A machine's upright 2 7/16 in shaft, with a 5/8 in square key, passes through this one and is driven by it with 450 N m at 117 rpm; once aligned, it must not slide. Heights are from the gear wheel's middle plane. The bronze wheel has a 110 mm bore, a hub from -35 to +35 mm and a 28 × 16 × 63 mm key; taper bearing cones of 105 mm bore start 57 mm above and below, the upper one on a loose spacer. Seals for a 100 mm shaft end 120 mm above and below. The foundation lies 146 mm down. The gears add 1,700 N of thrust, up or down, 2,400 N sideways away from the worm, and 5,500 N square to both. Oil covers the lower bearing and seal, grease feeds the upper bearing, and 400 are built a year.

The bore and what must fit round it set this shaft's size, not its strength: 450 N m puts only about 4 MPa of shear in the wall where the keyway thins it. It is turned from heavy 42CrMo4 tube, then its seats are ground.

Diameters step from the top: 100 mm for the seal, 105.035 for the cone, 110.1 for the wheel, then a 122 mm collar. Wheel, spacer and upper cone all go on from above. The wheel's seat stops 1 mm short of the hub's top face, so the spacer clamps the hub and not the shaft.

The bore carries the machine's shaft on two 61.92 mm lands and is relieved to 62.5 mm between them. Its keyway leaves 11 mm of wall at the seal tracks, and the wheel's keyseat is on the opposite side.

The shaft is 286 mm long and ends 3 mm above the foundation. On top, 23 mm stands past the seal for two M6 set screws, one over the key.

The model, in FreeCAD:

```python
"""Hollow shaft."""

import math

import FreeCAD as App
import Part
from FreeCAD import Vector

HUB_HALF = 35
KEY_B = 28
KEY_H = 16
KEY_L = 63
KEY_T1 = 10
WHEEL_BEARING = (105, 160, 35, 35, 26, 13, 16.5)  # 32021 X
OUTPUT_SEAL = (100, 125, 12)
WHEEL_CONE_GRIP = 0.035
WHEEL_GRIP = 0.1  # the mean of H6/t5: the bronze outgrows the steel, and still grips at 130 C
WHEEL_END_PLAY = 0.05
CARRIER_SEAT = 100
LEAVES = (0.3, 0.15, 0.05)  # a mean shim pack; the fitter picks leaves for 0.05 to 1
SHIM = round(sum(LEAVES), 2)
CUP_FLOOR = 8.5
BORE_D, BORE_KEY, BORE_KEY_TOP, HOLLOW_HALF = 61.92, 15.875, 37.98, 143  # slides on a 2 7/16 in shaft; ANSI B17.1, 5/8 in square key
WHEEL_SEAT_D, COLLAR_D, RELIEF_D, RELIEF_HALF = 110, 122, 62.5, 70
UPPER_LEAD = (2, 2)  # off the diameter, length; the seal goes over it on a fitting sleeve
LOWER_LEAD = (5.5, 6)  # ISO 6194
SET_D = 6
SET_Z = 136
SET_TOP = 48.2
SET_SINK_D = 7
WHEEL_CUP = CARRIER_SEAT + SHIM - CUP_FLOOR
WHEEL_CONE = WHEEL_CUP - WHEEL_BEARING[2] - WHEEL_END_PLAY / 2
KEY_PLANE = KEY_T1 - WHEEL_SEAT_D / 2


def polar(r, angle):
    return r * math.cos(math.radians(angle)), r * math.sin(math.radians(angle))


def turned(outline):
    """A solid of revolution about z from (diameter, z) corners."""
    points = [Vector(d / 2, 0, z) for d, z in outline]
    section = Part.Face(Part.makePolygon(points + points[:1]))
    return section.revolve(Vector(0, 0, 0), Vector(0, 0, 1), 360)


def hollow_end(lead, stock):
    """From an end of the hollow shaft, over the seal track, to the start of the bearing seat."""
    track, seat = OUTPUT_SEAL[0] + 2 * stock, WHEEL_BEARING[0] + WHEEL_CONE_GRIP + 2 * stock
    return [(track - lead[0], HOLLOW_HALF), (track, HOLLOW_HALF - lead[1]), (track, WHEEL_CUP + 5), (seat, WHEEL_CUP + 1)]


def hollow_outline(stock=0.0):
    """The upper and the lower end, each up to the collar."""
    end, seat = hollow_end(UPPER_LEAD, stock), WHEEL_SEAT_D + WHEEL_GRIP + 2 * stock
    upper = end + [(end[-1][0], HUB_HALF - 1), (seat - 2, HUB_HALF - 1), (seat, HUB_HALF - 3), (seat, -HUB_HALF), (COLLAR_D, -HUB_HALF)]
    return upper, [(d, -z) for d, z in hollow_end(LOWER_LEAD, stock)] + [(end[-1][0], -WHEEL_CONE), (COLLAR_D, -WHEEL_CONE)]


def hollow_bore(stock=0.0):
    """From a mouth, along the land that carries the driven shaft, into the relieved middle."""
    land = BORE_D - 2 * stock
    return [(BORE_D + 2, HOLLOW_HALF), (land, HOLLOW_HALF - 1 - stock), (land, RELIEF_HALF + 3), (RELIEF_D, RELIEF_HALF)]


def set_screw_places(radius=SET_TOP):
    """Over the keyway and square to it, backed off until the driven shaft is in."""
    return [(Vector(*polar(radius, turn), SET_Z), Vector(*polar(-1, turn), 0)) for turn in (0, -90)]


def key_slot():
    """The round-ended keyway for the wheel, from its floor outwards."""
    r, end = KEY_B / 2, KEY_L / 2
    straight = end - r
    a = Vector(KEY_PLANE, -r, -straight)
    b = Vector(KEY_PLANE, -r, straight)
    c = Vector(KEY_PLANE, r, straight)
    d = Vector(KEY_PLANE, r, -straight)
    wire = Part.Wire([
        Part.LineSegment(a, b).toShape(),
        Part.Arc(b, Vector(KEY_PLANE, 0, end), c).toShape(),
        Part.LineSegment(c, d).toShape(),
        Part.Arc(d, Vector(KEY_PLANE, 0, -end), a).toShape(),
    ])
    return Part.Face(wire).extrude(Vector(-KEY_H, 0, 0))


upper, lower = hollow_outline()
bore = hollow_bore()
shaft = turned(lower + upper[::-1] + bore + [(d, -z) for d, z in bore[::-1]])
shaft = shaft.cut(Part.makeBox(BORE_KEY_TOP, BORE_KEY, 2 * HOLLOW_HALF, Vector(0, -BORE_KEY / 2, -HOLLOW_HALF)))
shaft = shaft.cut(key_slot())
for place, inward in set_screw_places(OUTPUT_SEAL[0] / 2):
    shaft = shaft.cut(Part.makeCylinder(SET_D / 2, SET_TOP / 2, place, inward))
    shaft = shaft.cut(Part.makeCone(SET_SINK_D / 2, 0, SET_SINK_D / 2, place, inward))

result = shaft
Part.show(result)
```
